On the rear deck of a teaching robot, a 10 W computer, 37 mm high on its posts and reaching 47 mm from the centre line, needs a side panel that also carries a lid with a touch screen on it. With x left and y rearward on the deck, the plain M3 holes for this panel are at (59.5, 52) and (59.5, 99), reached from below, because motors bar the way from y 104 to 142. The lid's underside is 64 mm up, with screws coming down at (48, 61) and (48, 141.5) and two M3 screws going up through panel and lid at (38.5, 134.5) and (38.5, 142.5) into the screen's foot, which can bring 1.2 N m of nodding moment. A track starts at x 81; 1,000 a year.

The panel has to let air in and carry the screen's moment down to the deck. I bend it from 1.5 mm 5052: a foot, a wall at x 68, a 45 degree shoulder and two tabs under the lid. The wall clears the computer by 19.5 mm and the track by 13.

The front tab is 13 mm long and only meets a lid screw. The rear one is 15 mm long and reaches in to x 34, so the screen's two screws pass through it as well. Panel, lid and screen foot are then clamped as one stack where the moment enters. A relief cut between the tabs lets each bend freely.

The foot's holes are 4.2 mm for clinch nuts. Screws from below then release the whole cover with the screen still on it. The lid's holes are tapped in the tabs. Three windows in the wall pass cooling air.

The part in build123d (millimetres):

```python
"""Left cover. Side of the computer's cover. The origin is on the deck's centre line."""

from math import copysign, cos, radians, tan
from build123d import *

SHEET = 1.5
CLEAR = {2.5: 2.9, 3: 3.4, 4: 4.5, 6: 6.4}
CLINCH_HOLE = 4.2
SHOULDER_ANGLE = 45
STRIP, LUG = 4.5, 6  # the foot is a narrow strip, with a lug that reaches so far to each side of a screw
COVER_X, COVER_KNEE, COVER_H, COVER_FOOT_X = 68, 49, 64, 54.5
COVER_TABS = [(44, 13), (34, 15)]  # inner edge, length; the rear one reaches under the screen frame's foot
COVER_FRONT = [(47, 33), (56, 41)]
COVER_BACK = [(146, 26), (141, 21)]
COVER_WINDOWS = [[(61.5, 34.5), (72, 34.5), (81, 24.5), (75.5, 19), (57, 29.5)], [(55.5, 24.5), (71, 16), (55.5, 16)],
                 [(78.5, 34.5), (135, 34.5), (132.5, 29.5), (86, 27)]]
COVER_FOOT_SCREWS = [(59.5, 52), (59.5, 99)]  # from under the deck, so that the cover lifts off with the screen on it
LID_SCREWS = [(48, 61), (48, 141.5)]
FRAME_SCREWS = [(38.5, 134.5), (38.5, 142.5)]  # from below, through the cover's tab and the lid into the foot
CUT = Mode.SUBTRACT


def outline(points, radius=0.0, sharp=()):
    """A face from its corners, rounded except for those whose numbers are in sharp."""
    face = Face(Wire.make_polygon(points))
    face = face if face.normal_at().Z > 0 else Face(Wire.make_polygon(points[::-1]))
    keep = [Vector(*points[k]) for k in sharp]
    corners = [v for v in face.vertices() if all((Vector(v) - p).length > 1e-6 for p in keep)]
    return face.fillet_2d(radius, corners) if radius else face


def box(x0, x1, y0, y1, radius=0.0, sharp=()):
    return outline([(x0, y0), (x1, y0), (x1, y1), (x0, y1)], radius, sharp)


def bend(plane, at, x0, x1, angle, thickness):
    """Adds a bend to the flange that lies on plane, at its edge y = at, toward +z if the angle is positive. Returns the next flange's plane."""
    way = 1 if angle > 0 else -1
    axis = Axis(plane.from_local_coords((0, at, thickness / 2 + way * 1.5 * thickness)), plane.x_dir * way)
    section = Face(Wire.make_polygon([plane.from_local_coords((x, at, z)) for x, z in ((x0, 0), (x1, 0), (x1, thickness), (x0, thickness))]))
    revolve(section, axis, abs(angle))
    origin = Vertex(plane.from_local_coords((0, at, 0))).rotate(axis, abs(angle)).center()
    return Plane(origin, plane.x_dir, plane.z_dir.rotate(Axis((0, 0, 0), axis.direction), abs(angle)))


def holes(points, d):
    """Round holes in the sketch that is being drawn."""
    for point in points:
        add(Pos(*point) * Face(Wire.make_circle(d / 2)), mode=CUT)


SETBACK = 2 * SHEET * tan(radians(SHOULDER_ANGLE) / 2)  # from a shoulder's outer corner to the end of its bend


def shoulder_length(knee, high):
    return (high - knee) / cos(radians(SHOULDER_ANGLE)) - 2 * SETBACK


def tab_root(x, knee, high):
    """The x at which the tab on top of a shoulder turns flat."""
    return x - (high - knee) * tan(radians(SHOULDER_ANGLE)) - SETBACK


def lugged_flange(y0, y1, root, tip, screws):
    """A strip from y0 to y1 along the bend at root, with a lug out to tip at each screw. The first screw is at the front end."""
    strip, ys = root + copysign(STRIP, tip - root), sorted(y for _, y in screws)
    gaps = [p for a, b in zip(ys, ys[1:]) for p in ((a + LUG, tip), (a + LUG, strip), (b - LUG, strip), (b - LUG, tip))]
    end = [(y1, tip)] if y1 < ys[-1] + LUG else [(ys[-1] + LUG, tip), (ys[-1] + LUG, strip), (y1, strip)]
    return outline([(y0, root), (y0, tip), *gaps, *end, (y1, root)], 1.5, (0, -1))


def side_wall(x, knee, front, back, foot_x, screws, nuts, openings):
    """Adds the foot, the upright wall and the shoulder's bend of a left side panel. Returns the shoulder's plane."""
    foot, wall = Plane((0, 0, SHEET), (0, 1, 0), (0, 0, -1)), Plane.YZ.offset(x - SHEET)
    y0, y1, top = front[0][0], back[-1][0], knee - SETBACK
    with BuildSketch(foot) as sketch:
        add(lugged_flange(y0, y1, x - 2 * SHEET, foot_x, screws + nuts))
        holes([(y, across) for across, y in screws], CLEAR[3])
        holes([(y, across) for across, y in nuts], CLINCH_HOLE)
    extrude(sketch.sketch, SHEET)
    bend(foot, x - 2 * SHEET, y0, y1, -90, SHEET)
    with BuildSketch(wall) as sketch:
        add(outline([(y0, 2 * SHEET), *front, (front[-1][0], top), (back[0][0], top), *back, (y1, 2 * SHEET)], 2, (0, len(front) + 1, len(front) + 2, -1)))
        add([outline(opening, 0.4) for opening in openings], mode=CUT)
    extrude(sketch.sketch, SHEET)
    return bend(wall, top, front[-1][0], back[0][0], -SHOULDER_ANGLE, SHEET)


slant, root, front, rear = shoulder_length(COVER_KNEE, COVER_H), tab_root(COVER_X, COVER_KNEE, COVER_H), COVER_FRONT[-1][0], COVER_BACK[0][0]
(front_x, front_l), (rear_x, rear_l) = COVER_TABS
with BuildPart() as cover:
    shoulder = side_wall(COVER_X, COVER_KNEE, COVER_FRONT, COVER_BACK, COVER_FOOT_X, [], COVER_FOOT_SCREWS, COVER_WINDOWS)
    with BuildSketch(shoulder):
        add(box(front, rear, 0, slant))
        add(box(front + front_l, rear - rear_l, slant - SHEET, slant, 0.7, (2, 3)), mode=CUT)  # bend relief
    extrude(amount=SHEET)
    for y0, y1, tip, (x, y), passed in ((front, front + front_l, front_x, LID_SCREWS[0], []), (rear - rear_l, rear, rear_x, LID_SCREWS[1], FRAME_SCREWS)):
        with BuildSketch(bend(shoulder, slant, y0, y1, SHOULDER_ANGLE - 90, SHEET)):
            add(box(y0, y1, 0, root - tip, 1.5, (0, 1)))
            holes([(y, root - x)], 3)  # tapped
            holes([(along, root - across) for across, along in passed], CLEAR[3])
        extrude(amount=SHEET)

result = cover.part
```
